On a small tracked sprayer, a cable pulls the parking brake off, and this piece holds the end of the cable's sheath. Take the wire's axis as datum: it runs lengthwise, 53 mm below the underside of a 50 mm wide steel chassis rail and 40 mm inboard of that rail's inner face, and the sheath ends in an M8 threaded adjuster clamped between two thin nuts. The rail's corners are rounded by 5 mm, and a gusset runs lengthwise under its middle, with its near face 22.5 mm outboard of the rail's inner face. The sheath thrusts along the wire with up to 185 N at each use; the place is under the deck, in spray and mud, and 300 are needed a year.

The wire lies both below and inboard of the rail, so the piece is a slanting arm, laser-cut from 6 mm S235 and welded under the rail. It is about 29 mm wide at the narrowest and has an 8.4 mm hole for the adjuster.

The thrust is square to the plate, which sets the thickness. About 19 mm of straight top edge lies under the rail, but 5 mm of it face the rail's rounded corner. The other 14 mm bear on the flat, with a section modulus of 14 × 6² / 6 = 84 mm³. Bending there is 185 × 53 / 84 = 117 MPa. The sideways offset adds twist, which brings the combined stress to about 175 MPa, three quarters of the yield. In 4 mm plate the bending alone would be 263 MPa, above the yield of 235. The corners are rounded by 3 mm.

The model, in FreeCAD:

```python
"""Brake lug."""

import math
import FreeCAD as App
import Part
from FreeCAD import Vector

DECK_Z = 405
DECK_T = 3
UNDER_DECK = DECK_Z - DECK_T
SPROCKET_X = -575
SPROCKET_Z = 250
RAIL = (50, 50, 3, 5)
RAIL_Y = 175
RAIL_IN, RAIL_LOW = RAIL_Y - RAIL[0] / 2, UNDER_DECK - RAIL[1]
LEAN = 30
BRAKE_CAM = (133, 13)
BRAKE_Y = -110
BRAKE_ARM = 60
TAB_T = 6


def sin(a):
    return math.sin(math.radians(a))


def cos(a):
    return math.cos(math.radians(a))


def on_case(u=0, v=0, y=0):
    """A place on the transaxle: u along its leaning case."""
    return Vector(SPROCKET_X - u * sin(LEAN) - v * cos(LEAN), y, SPROCKET_Z + u * cos(LEAN) - v * sin(LEAN))


def plate(outline, t, holes=(), r=0):
    """A flat piece from its corners, rounded by r; holes are (x, y, diameter)."""
    points = [Vector(x, y, 0) for x, y in outline]
    part = Part.Face(Part.makePolygon(points + points[:1])).extrude(Vector(0, 0, t))
    if r:
        part = part.makeFillet(r, [e for e in part.Edges if e.BoundBox.ZLength > t / 2])
    for x, y, d in holes:
        part = part.cut(Part.makeCylinder(d / 2, t + 2, Vector(x, y, -1)))
    return part


BRAKE_AT = on_case(*BRAKE_CAM, BRAKE_Y)
BRAKE_WIRE_Z = BRAKE_AT.z - BRAKE_ARM
y = BRAKE_Y
z = BRAKE_WIRE_Z
d = 8.4

inner, low = RAIL_IN - abs(y), RAIL_LOW - z

result = plate([(-11, -11), (10, -11), (inner + 22, low - 18), (inner + 22, low), (inner - 8, low), (-11, 9)], TAB_T, [(0, 0, d)], 3)
Part.show(result)
```
